- Closes the top of a drone's propeller hub and steadies the outer ends of the two blade pivots.
- Datum: the shaft axis on the hub's top face, x through both pivots.
- It lies on the hub's centre post, 29 (x) by 30 (y) mm, and on two steel bushes of 10 mm diameter at x = ±34; all three are level.
- Four M4 screws at (±9, ±9) pass down through it into the motor.
- One M6 screw passes down through each bush.
- At top speed each blade pulls outward with 2.7 kN, about half of it at this end of its pivot.
- The blades swing below it; nothing limits the room above.
- Rain, dust and spray.
- Eight per aircraft, or 1,600 a year.

The two blades pull in opposite directions, so this piece is a tie between two screws. With it each pivot is held at both ends; without it the M6 screw would stand out of the hub as a cantilever.

A flat plate does that, so I laser-cut it from 4 mm 6061-T6. At a pivot the plate is about 20.7 mm wide, less a 6.2 mm hole: 1,350 N / (14.5 x 4 mm) = 23 MPa. The screw bears on the hole with about 56 MPa. Both are low, and the thickness also gives the heads a stiff seat over the bushes.

The outline is 88 mm long. It is 30 wide over the post and tapers toward its rounded ends, which saves mass where it spins fastest. The M4 holes are 4.5 mm. There is no centre hole, so the hub's bore stays covered. The edges are tumbled and the plate is anodised.

CAD program (FreeCAD, mm):

```python
"""Hub plate."""

import FreeCAD as App
import Part
from FreeCAD import Vector

PIVOT_X = 34
HUB_W, HUB_END, HUB_POST, HUB_PLATE_T = 30, 10, 29, 4
HUB_SCREWS = [(x, y) for x in (-9, 9) for y in (-9, 9)]  # set with thread locker
PIVOT_D = 6
CLEAR = {3: 3.4, 4: 4.5, 5: 5.5, 6: 6.6}


points = [
    Vector(x * a, y * a, 0)
    for a in (1, -1)
    for x, y in (
        (HUB_POST / 2, HUB_W / 2),
        (-HUB_POST / 2, HUB_W / 2),
        (-PIVOT_X - HUB_END, HUB_END - 2),
        (-PIVOT_X - HUB_END, 2 - HUB_END),
    )
]
outline = Part.makePolygon(points + points[:1])
plate = Part.Face(outline).extrude(Vector(0, 0, HUB_PLATE_T))

end_corners = [
    e for e in plate.Edges
    if abs(e.CenterOfMass.x) > PIVOT_X and e.BoundBox.ZLength > HUB_PLATE_T / 2
]
plate = plate.makeFillet(7, end_corners)

holes = [Part.makeCylinder(CLEAR[4] / 2, HUB_PLATE_T + 2, Vector(x, y, -1)) for x, y in HUB_SCREWS]
holes += [Part.makeCylinder((PIVOT_D + 0.2) / 2, HUB_PLATE_T + 2, Vector(x, 0, -1)) for x in (-PIVOT_X, PIVOT_X)]

result = plate.cut(holes)
Part.show(result)
```
